A car's coil spring, 117 mm outside and 91 mm inside, presses with up to 8.5 kN on an aluminium height collar that the owner turns to raise the car. This piece goes between them, so that the collar can turn without the spring's ground steel end scraping it, and it keeps the coil central. The collar is 120 mm across, with a flat face and a central hub 80 mm in diameter and 8 mm high, pointing into the coil; a 62 mm threaded sleeve passes through the middle. Eight notches, 14 mm wide and 6 mm deep, are cut through the collar's rim. Grit and salt water reach it, and 4,000 are wanted each year.

One shallow hat does both jobs: its brim separates spring and collar, and its crown centres the coil on the hub. At 4,000 a year it can be cut, pressed and pierced from 2.5 mm DC01 sheet, a soft steel that draws easily, and then zinc-plated.

The crown is 86 mm outside, 2.5 mm clear of the coil all round, and 81 mm inside, 0.5 mm clear of the hub. It stands 9 mm above the brim, which leaves 1 mm over the hub, so the load goes through the brim alone. A 64 mm hole clears the sleeve.

The brim is 119 mm across, wider than the spring and just inside the collar's edge. It lies flat on the collar from 92 mm outward, save over the notches, and so under the wire's 104 mm mean diameter. The notches reach in only to 108 mm, outside that line, and the 13 mm wire bridges them, so the load squeezes the sheet and hardly bends it.

The part in OpenSCAD (millimetres):

```openscad
// Thrust ring, drawn crown down: Z = 0 is the brim's face toward the spring, and the crown points to -Z.

$fn = 192;

SHEET_T = 2.5;
SPRING_D = 117;
WIRE = 13;
THRUST_PILOT_D = SPRING_D - 2 * WIRE - 5;
THRUST_D = 119;
THRUST_H = 9;
THRUST_HOLE = 64;

wall = THRUST_PILOT_D / 2;
r = SHEET_T + 2;
flange_r = r - SHEET_T + 1;

bend_steps = 24;

// Points of an arc about centre c, from angle a0 to angle a1
function arc(c, radius, a0, a1) = [
    for (i = [0 : bend_steps])
        let (a = a0 + (a1 - a0) * i / bend_steps)
            c + radius * [cos(a), sin(a)]
];

// Half section of the sheet: floor, pilot wall and flange, with concentric bends
module section() {
    floor_bend = [wall - r, r - THRUST_H];
    flange_bend = [wall + flange_r, -flange_r];

    polygon(concat(
        [[THRUST_HOLE / 2, -THRUST_H]],
        arc(floor_bend, r, -90, 0),
        arc(flange_bend, flange_r, 180, 90),
        [[THRUST_D / 2, 0], [THRUST_D / 2, SHEET_T]],
        arc(flange_bend, flange_r + SHEET_T, 90, 180),
        arc(floor_bend, r - SHEET_T, 0, -90),
        [[THRUST_HOLE / 2, SHEET_T - THRUST_H]]
    ));
}

module ring() {
    rotate_extrude() section();
}

ring();
```
